Students turn a small horizontal crank with a thumb and two fingers, and this is the piece they hold. It has to spin freely on the crank while the arm goes round. At its centre stands a fixed bush, 12 mm in diameter. Below is the flat top of the crank's arm, and 31.5 mm above that a collar, 15 mm across, keeps the piece on. The arm's end is round and 20 mm wide. The crank's radius is 52 mm, and its full torque of 0.3 N m means 6 N at the fingers. It may be turned at up to 111 rpm for a few seconds. Indoor use, many hands. One goes on each model, so 100 a year.

This is a plain sleeve, printed upright in PETG so that bore and outside come out round. The load is tiny: 6 N on a bore 12 mm wide and 31 mm long is under 0.02 MPa, so no bearing or liner is needed.

The bore is 12.4 mm, which gives 0.4 mm of running play on the bush. The length is 31 mm, half a millimetre less than the gap between arm and collar, so the grip cannot bind when the bush is clamped.

Outside it is 18 mm, thick enough for a thumb and two fingers and still within the arm's 20 mm. That leaves a wall of 2.8 mm, and an end face that the 15 mm collar overlaps. All outer edges have a 0.5 mm chamfer for the fingers. The bore has the same at both ends, which also removes the spread first layer.

The model, in build123d:

```python
"""Grip."""

from build123d import *

UP = (Align.CENTER, Align.CENTER, Align.MIN)
RUN = 0.4  # on the diameter of a running bore, greased
LEAD_IN = 0.5
GRIP_D = 18
GRIP_H = 31
BUSH_D = 12


def bore(diameter, start, end, plane=Plane.XY, lead=(LEAD_IN, LEAD_IN)):
    """Cutter for a hole along the plane's normal, with a lead-in at each end that has one."""
    r, way = diameter / 2, 1 if end > start else -1
    points = [(0, start), (r + lead[0], start), (r, start + way * lead[0]), (r, end - way * lead[1]), (r + lead[1], end), (0, end)]
    outline = Wire.make_polygon([(x, 0, z) for x, z in dict.fromkeys(points)])
    return Solid.revolve(Face(outline), 360, Axis.Z).moved(plane.location)


with BuildPart() as grip:
    Cylinder(GRIP_D / 2, GRIP_H, align=UP)
    chamfer(grip.edges().filter_by(GeomType.CIRCLE), LEAD_IN)
    add(bore(BUSH_D + RUN, 0, GRIP_H), mode=Mode.SUBTRACT)

result = grip.part
```
